Please design the middle layer of a small waterproof servo. It is 40.2 x 20 mm outside with R1.2 corners, and 16 mm high. Datum: centre of the lower face, x along the length.

- Both end faces meet soft sealing rings, 0.8 mm wide, centred 0.925 mm inside the outline.
- Four 2 mm clamping screws pass through at x ±17.4, y ±7.3.
- A 15.5 mm motor enters from above at x = 9.8, nearly full height. This part must carry off its heat: 1.4 W lasting, 4.4 W for 3 s.
- Edges of the parts above and below locate inside it, 1.1 and 0.8 mm deep, within x = -18.5 and y ±8.4.
- A sensor housing, 12.2 mm square with R1.5 corners, hangs in at x = -10. Its fixings reach y ±8.3.
- The lead's grommet needs an opening 7.6 mm wide and 2.4 high, top corners R1, at the -x end's lower edge.

Mud and water outside. 200,000 a year.

Heat decides the material: the motor needs a metal path to the outside, so this is aluminium 6063-T6. The section is the same over the whole height, which suits an extrusion, sawn and then faced at both ends for the seals.

Walls are 1.4 mm round the sensor, enough to sit under the sealing rings. Round the motor the section closes into a cradle. It is extruded at 15.2 mm and bored to 15.6, which leaves 0.05 mm a side for heat-conducting paste and 2.2 mm of metal beside the can. A 0.3 mm lead-in at the upper end lets the motor start.

The screws run in 2.6 mm ports. Each port opens to the inside through a 1.8 mm gap, so the die needs no separate thin mandrels for them. The grommet's notch is milled through the end wall from the lower face, so the grommet can be laid in before the case is closed.

The model, in OpenSCAD:

```openscad
// Middle case.

$fn = 96;
eps = 0.01;

CASE_L = 40.2;
CASE_W = 20;
CASE_R = 1.2;
WALL = 1.4;  // round the sensor
MIDDLE_H = 16;
SCREW_INSET = 2.7;
SCREW_X = CASE_L / 2 - SCREW_INSET;
SCREW_Y = CASE_W / 2 - SCREW_INSET;
PORT_D = 2.6;
PORT_BOSS_R = 2.35;
PORT_GAP = 1.8;  // the ports are open to the inside
ROOM_R = 0.4;
CRADLE_X = 6;  // where the cradle begins
CRADLE_BORE = 15.6;  // milled; heat-conducting paste fills the play round the can
CRADLE_CORE = 15.2;  // as extruded
CRADLE_LEAD_IN = 0.3;
STAGE_1 = [0.3, 10, 50];  // module, pinion, wheel
STAGE_4 = [0.6, 10, 26];
OUTPUT_X = -10;
CENTRE_X = OUTPUT_X + STAGE_4[0] * (STAGE_4[1] + STAGE_4[2]) / 2;
MOTOR_X = CENTRE_X + STAGE_1[0] * (STAGE_1[1] + STAGE_1[2]) / 2;
NOTCH_W = 7.6;
NOTCH_H = 2.4;  // low, so that the servo tilts into a chassis opening of 41 x 20.5
NOTCH_R = 1;

module case_outline() {
    offset(r = CASE_R)
        square([CASE_L - 2 * CASE_R, CASE_W - 2 * CASE_R], center = true);
}

// The sensor's room: a rectangle less the corner bosses.
module room_outline() {
    difference() {
        translate([-CASE_L / 2 + WALL, -CASE_W / 2 + WALL])
            square([CRADLE_X + CASE_L / 2 - WALL, CASE_W - 2 * WALL]);
        for (sy = [-1, 1])
            translate([-CASE_L / 2, sy * CASE_W / 2])
                offset(r = PORT_BOSS_R)
                    square(2 * SCREW_INSET, center = true);
    }
}

// The inside of the middle case: the sensor's room, and the motor's cradle that opens into it.
module middle_room_outline() {
    offset(r = ROOM_R) offset(delta = -ROOM_R)  // outer corners
        offset(r = -ROOM_R) offset(delta = ROOM_R)  // inner corners
            union() {
                room_outline();
                translate([MOTOR_X, 0])
                    circle(d = CRADLE_CORE);
            }
}

module middle_case_section() {
    difference() {
        case_outline();
        middle_room_outline();
        for (sx = [-1, 1], sy = [-1, 1]) {  // screw ports
            translate([sx * SCREW_X, sy * SCREW_Y])
                circle(d = PORT_D);
            translate([sx * (SCREW_X - PORT_D / 2), sy * (SCREW_Y - PORT_D / 2)])
                rotate(45 * sx * sy)
                    square([2 * PORT_GAP, PORT_GAP], center = true);
        }
    }
}

// The cradle's bore, with a lead-in at the top.
module cradle_bore() {
    r = CRADLE_BORE / 2;
    rotate_extrude()
        polygon([
            [0, -eps],
            [r, -eps],
            [r, MIDDLE_H - CRADLE_LEAD_IN],
            [r + CRADLE_LEAD_IN + eps, MIDDLE_H + eps],
            [0, MIDDLE_H + eps]
        ]);
}

// The lead's notch, seen from the case's end; its foot is the joint face.
module notch_outline() {
    hull() {
        translate([-NOTCH_W / 2, -eps])
            square([NOTCH_W, eps + NOTCH_H - NOTCH_R]);
        for (s = [-1, 1])
            translate([s * (NOTCH_W / 2 - NOTCH_R), NOTCH_H - NOTCH_R])
                circle(NOTCH_R);
    }
}

difference() {
    linear_extrude(MIDDLE_H)
        middle_case_section();
    translate([MOTOR_X, 0, 0])
        cradle_bore();
    translate([-CASE_L / 2 - eps, 0, 0])
        rotate([90, 0, 90])
            linear_extrude(WALL + 0.1 + eps)
                notch_outline();
}
```
